- Job: holds a robot's main harness where it leaves the hollow swing axis and sends part of it out sideways to the arm.
- Datum: the swing axis, at the level of two mounting pads on the turret. The pads are Ø18 with M6 threads at (±41, 24).
- A split cable clamp, Ø44 and 10 mm high, sits on top, centred on the axis. It also closes the cable passage. Its M5 screws are at (±27, 8) and reach 6 mm below it; nothing can be held from underneath.
- An M40 conduit gland points toward −y, its axis 52 mm up; its flange seats at y −64 and its body reaches out to y −106. Its flange is Ø52; its nut sits inside and leaves room for a wall of up to 6 mm.
- Load: the cable loop swings with the arm; allow 50 N at the gland in any direction.
- Dry hall, carton dust; 600 a year.

Two faces at right angles, one for the clamp and one for the gland, make this a single bent angle. I laser-cut it from 5 mm S235 and powder-coat it. The clamp's screws find no nut below, so the sheet carries the M5 threads itself: 5 mm gives six turns.

The foot is 100 mm wide and runs from y −64 to 40, past the pads' screws. Its Ø40 opening passes the harness and still leaves the Ø44 clamp a 2 mm land all round. The leg rises to 84 mm, with a 40.5 mm hole for the gland and 30 mm corners that follow its round flange.

The weakest section runs through the opening and the two M5 holes, where about 53 mm of width is left. A 50 N vertical pull at the gland's outer end, 114 mm away, gives 5,700 N mm over 222 mm³, or 26 MPa. Strength is no issue.

CAD program (OpenSCAD, mm):

```openscad
// Cable bracket.

$fn = 180;
eps = 0.01;

BRACKET_SCREWS = [[-41, 24], [41, 24]];
BRACKET_THICK = 5;
BRACKET_FACE = -64;
GLAND_HIGH = 52;
J1_CLAMP_SCREWS = [[-27, 8], [27, 8]];
BRACKET = [100, 40, 84];  // width, heel, height
BRACKET_CORNER = 30;
HEEL_CORNER = 2;
BRACKET_HOLE = 40;
GLAND_HOLE = 40.5;
CLEAR_M6 = 6.6;
THREAD_M5 = 5;

function arc(r, centre, start, end, steps = $fn / 4) =
    [for (i = [0:steps])
        let (a = start + (end - start) * i / steps)
        centre + r * [cos(a), sin(a)]];

// A strip outline from low to high, with its two corners at the high end rounded.
module rounded_end(wide, low, high, corner) {
    hull() {
        for (side = [-1, 1])
            translate([side * (wide / 2 - corner), high - corner])
                circle(r = corner);
        translate([-wide / 2, low])
            square([wide, 1]);
    }
}

// A foot on z = 0 from y = face to heel, and a leg bent up at the face; the inner radius is one thickness.
module angle_strip(wide, thick, face, heel, high, corner) {
    bend = [face + 2 * thick, 2 * thick];
    intersection() {
        rotate([90, 0, 90])
            linear_extrude(wide + 2 * eps, center = true)
                polygon(concat(
                    arc(2 * thick, bend, 180, 270),
                    [[heel, 0], [heel, thick]],
                    arc(thick, bend, 270, 180),
                    [[face + thick, high], [face, high]]
                ));
        // top corners of the leg
        translate([0, heel + eps, 0])
            rotate([90, 0, 0])
                linear_extrude(heel - face + 2 * eps)
                    rounded_end(wide, -eps, high, corner);
        // heel corners of the foot
        translate([0, 0, -eps])
            linear_extrude(high + 2 * eps)
                rounded_end(wide, face - eps, heel, HEEL_CORNER);
    }
}

module foot_hole(d, at = [0, 0]) {
    translate([at[0], at[1], -eps])
        cylinder(d = d, h = BRACKET_THICK + 2 * eps);
}

difference() {
    angle_strip(BRACKET[0], BRACKET_THICK, BRACKET_FACE, BRACKET[1], BRACKET[2], BRACKET_CORNER);

    foot_hole(BRACKET_HOLE);
    translate([0, 0, GLAND_HIGH])
        rotate([90, 0, 0])
            cylinder(d = GLAND_HOLE, h = -BRACKET_FACE + eps);

    for (p = BRACKET_SCREWS) foot_hole(CLEAR_M6, p);
    for (p = J1_CLAMP_SCREWS) foot_hole(THREAD_M5, p);
}
```
